- Floor of a tray sloping at 35°: 15 shipping tubes dock on it and their chips slide down to a shuttle.
- Datum: lower end of lane 1's floor; x across, y down the lanes (the tray is at negative y), z square to them.
- Lanes 17 mm apart, x = 0 to 238.
- Chips lie on their backs: body up to 3.6 thick, 8 mm over the leads, static-sensitive.
- Tubes: 14 wide, 11.2 high, wall 0.5; they stop at y = −290 against a cover that lies on this part at z = 3.7 and has slots for the chips' upturned leads.
- Supports: two arms at x = −47 and 285, M4 screws at y = −275, −150, −30.
- Guide caps fill both front corners: x < −7.2 and x > 245.2, for y < −294. A front wall stands at y = −352.5.
- Full tubes weigh 28 N together.
- Parts on top fasten by M3 screws between lanes.
- 100 a year.

Chips must cross from tube to lane without a step up. So each tube gets a seat 0.4 mm below the lane's floor: with its 0.5 mm wall, the tube's inside lies 0.1 mm above the lane, and chips step down. A 10 mm ramp joins seat and lane.

The lanes are channels 10 mm wide, for 8 mm over the leads, and 3.7 mm deep, so the cover on the lands becomes their roof. The seats are 14.4 mm wide, which leaves lands of 2.6 mm; I round their noses to lead the tubes in.

The plate is 10 mm aluminium with 6.3 mm left under the lanes. If only the front 100 mm carries the 28 N between the arms, it bends by about 0.1 mm. The blank is laser-cut, stepped in at the front to clear the caps by 0.5 mm; seats and channels are milled. Black nickel makes the floor conductive, and a strap earths it.

The model, in CadQuery:

```python
"""Platen."""

import cadquery as cq

CLEAR = {2.5: 2.7, 3: 3.4, 4: 4.5, 5: 5.5, 6: 6.6}
EDGE_BREAK = 0.3
CORNER = 1
LANE_PITCH = 17
GROOVE_WIDTH, BODY_ROOM = 10, 3.7  # the channel of the body, 0.4 higher than the usual 3.3
LEAD_IN_LENGTH = 5
GAP = 0.5  # to the guide caps and the front wall
INPUT_LANES = [k * LANE_PITCH for k in range(15)]
TUBE_WIDTH = 14.4
TUBE_WALL = 0.5
PLATE = 10
TRAY_LEFT = -55
TRAY_RIGHT = 293
TRAY_FRONT = -354
SHELL = 1.5
ARMS = (TRAY_LEFT + 8, TRAY_RIGHT - 8)
PLATEN_SCREWS = [(x, y) for x in ARMS for y in (-275, -150, -30)]
CAP_WIDTH = -TRAY_LEFT - TUBE_WIDTH / 2
CAP_LENGTH = 60
TRAY_COVER = (-290, -55.5)
TRAY_LANDS = [INPUT_LANES[k] + LANE_PITCH / 2 for k in (0, 4, 9, 13)]
TRAY_COVER_HOLES, HOOD_HOLES, PLATEN_BOND = [(x, -75) for x in TRAY_LANDS], [(x, -279) for x in TRAY_LANDS], (-28, -70)
SEAT_FLOOR, SEAT_CORNER, SEAT_OPENING, SEAT_APRON = 0.1 - TUBE_WALL, 3, 6, 2.5  # a tube lies on its back against the cover, its floor 0.1 over the lane's, and stays there while the lane empties
BLOCK_HOLES = [(x, y) for x in TRAY_LANDS for y in (-49, -11.5)]


def block(x0, x1, y0, y1, z0, z1):
    return cq.Workplane("XY").box(x1 - x0, y1 - y0, z1 - z0, centered=False).translate((x0, y0, z0))


left, right, front = ARMS[0] - PLATE / 2, ARMS[1] + PLATE / 2, TRAY_FRONT + SHELL + GAP
inner_left, inner_right, step = TRAY_LEFT + CAP_WIDTH + GAP, TRAY_RIGHT - CAP_WIDTH - GAP, TRAY_FRONT + CAP_LENGTH + GAP
seat_end = TRAY_COVER[0] + SEAT_CORNER
top = cq.Workplane("XY", origin=(0, 0, BODY_ROOM))

platen = (
    top.polyline([
        (inner_left, front), (inner_right, front), (inner_right, step), (right, step),
        (right, 0), (left, 0), (left, step), (inner_left, step),
    ])
    .close()
    .extrude(-PLATE)
    .edges(cq.selectors.BoxSelector((inner_left - 1, step - 1, -PLATE), (inner_right + 1, step + 1, PLATE)))
    .fillet(5.5)
    .edges("|Z and (<X or >X)")
    .fillet(CORNER)
)

for x in INPUT_LANES:
    platen = platen.cut(block(x - GROOVE_WIDTH / 2, x + GROOVE_WIDTH / 2, front, 0, 0, BODY_ROOM))

# the tubes' seats; the outer two are open toward the caps
for x in INPUT_LANES:
    x0 = x - TUBE_WIDTH / 2 - SEAT_OPENING * (x == INPUT_LANES[0])
    x1 = x + TUBE_WIDTH / 2 + SEAT_OPENING * (x == INPUT_LANES[-1])
    seat = block(x0, x1, TRAY_FRONT, seat_end, SEAT_FLOOR, BODY_ROOM).edges("|Z and >Y").fillet(SEAT_CORNER)
    platen = platen.cut(seat)

# in each lane a ramp rises from the seat's floor to the lane's
for x in INPUT_LANES:
    ramp = (
        cq.Workplane("YZ", origin=(x, 0, 0))
        .polyline([(seat_end, 0), (seat_end, SEAT_FLOOR), (seat_end + 2 * LEAD_IN_LENGTH, 0)])
        .close()
        .extrude(GROOVE_WIDTH / 2, both=True)
    )
    platen = platen.cut(ramp)

platen = platen.cut(block(inner_left, inner_right, front, front + SEAT_APRON, SEAT_FLOOR, BODY_ROOM))

# the lands' round noses lead the tubes in
platen = (
    platen.edges("|Z")
    .filter(lambda e: abs(e.Center().y - (front + SEAT_APRON)) < 0.01)
    .fillet(CORNER)
)

# the outlines are chamfered; holes are drilled afterwards
platen = platen.faces("<Z or >Z").edges().chamfer(EDGE_BREAK)
platen = platen.copyWorkplane(top).pushPoints(PLATEN_SCREWS).hole(CLEAR[4])
platen = platen.copyWorkplane(top).pushPoints([PLATEN_BOND]).hole(4)
platen = platen.copyWorkplane(top).pushPoints(TRAY_COVER_HOLES + HOOD_HOLES + BLOCK_HOLES).hole(3)

result = platen
```
